Two coarse knobs, one on each side of a microscope's arm, lift the stage through this part. Measured along its axis from the arm's middle, it runs in a fixed sleeve with a 10 mm bore that ends at ±44.7 and is open to the rack between ±6; the brass rack is module 0.5 and 10 mm wide, with its pitch line 4 mm from the axis. Knob hubs with 8 mm bores sit from 44.8 to 54.6 on both ends, a 3.9 mm fine-focus shaft turns freely through the middle, and students force a knob against the end stop with 1 N m.

A pitch radius of 4 mm at module 0.5 gives 16 teeth. The end stop puts 1,000 / 4 = 250 N on them; over a 10 mm face that is 250 / (10 x 0.5 x 0.295) = 170 MPa, which C45 steel carries.

The fine shaft needs a 4 mm bore right through, so the part is turned from tube, half from each end. The teeth are then hobbed and the steel blackened. Necks of 6.7 mm beside the teeth lie just under the 6.75 mm root and let the hob run out. At a neck, 1 N m twists the tube with only about 20 MPa.

The tooth tips are 9 mm across, so the pinion slides into the sleeve from one end. It bears only on two 9.96 mm journals near the sleeve's ends, with 9.4 mm reliefs between them and the necks. The 8.03 mm ends are knurled and pressed into the hubs.

The model, in CadQuery:

```python
"""Focus pinion."""

import math
import cadquery as cq

SLEEVE_END = 44.7
HUB_FACE = 54.6
MODULE = 0.5
PINION = 16
SIDES = (-1, 1)


def polar(r, angle):
    return r * math.cos(math.radians(angle)), r * math.sin(math.radians(angle))


def toothed(module, teeth, length, thin=0.04, tip=1.0, root=1.25):
    """An involute wheel, with a tooth on +x."""
    pitch, base = module * teeth / 2, module * teeth / 2 * math.cos(math.radians(20))
    involute = lambda r: math.degrees(math.sqrt(max(r * r / base ** 2 - 1, 0)) - math.acos(min(base / r, 1)))
    half = lambda r: math.degrees((module * math.pi / 2 - thin) / 2 / pitch) + involute(pitch) - involute(r)
    low, high = pitch - module * root, pitch + module * tip
    radii = [base, (base + high) / 2, high]
    wheel = cq.Workplane("XY").moveTo(*polar(low, -half(base)))
    for middle in [360 * k / teeth for k in range(teeth)]:
        rising, falling = [[polar(r, middle + side * half(r)) for r in radii] for side in SIDES]
        wheel = (
            wheel.lineTo(*rising[0])
            .threePointArc(rising[1], rising[2])
            .threePointArc(polar(high, middle), falling[2])
            .threePointArc(falling[1], falling[0])
            .lineTo(*polar(low, middle + half(base)))
            .threePointArc(polar(low, middle + 180 / teeth), polar(low, middle + 360 / teeth - half(base)))
        )
    return wheel.close().extrude(length / 2, both=True)


end = SLEEVE_END + 0.1
edge = 0.25
tip_d = MODULE * (PINION + 2)

# Radius and height along the upper half of the shaft, from the pinion to the bore
upper = [
    (tip_d / 2, 5),
    (6.7 / 2, 5),
    (6.7 / 2, 12),
    (9.4 / 2, 12),
    (9.4 / 2, 30),
    (9.96 / 2, 30),
    (9.96 / 2, end - edge),
    (9.96 / 2 - edge, end),
    (8.03 / 2, end),
    (8.03 / 2, HUB_FACE - edge),
    (8.03 / 2 - edge, HUB_FACE),
    (4 / 2 + edge, HUB_FACE),
    (4 / 2, HUB_FACE - edge),
]
lower = [(r, -z) for r, z in reversed(upper)]
shaft = cq.Workplane("XZ").polyline(upper + lower).close().revolve(360, (0, 0), (0, 1))

# The tooth spaces
hob = (
    cq.Workplane("XY")
    .circle(tip_d / 2 + 1)
    .extrude(5, both=True)
    .cut(toothed(MODULE, PINION, 12, tip=1.02))
)

result = shaft.cut(hob)
```
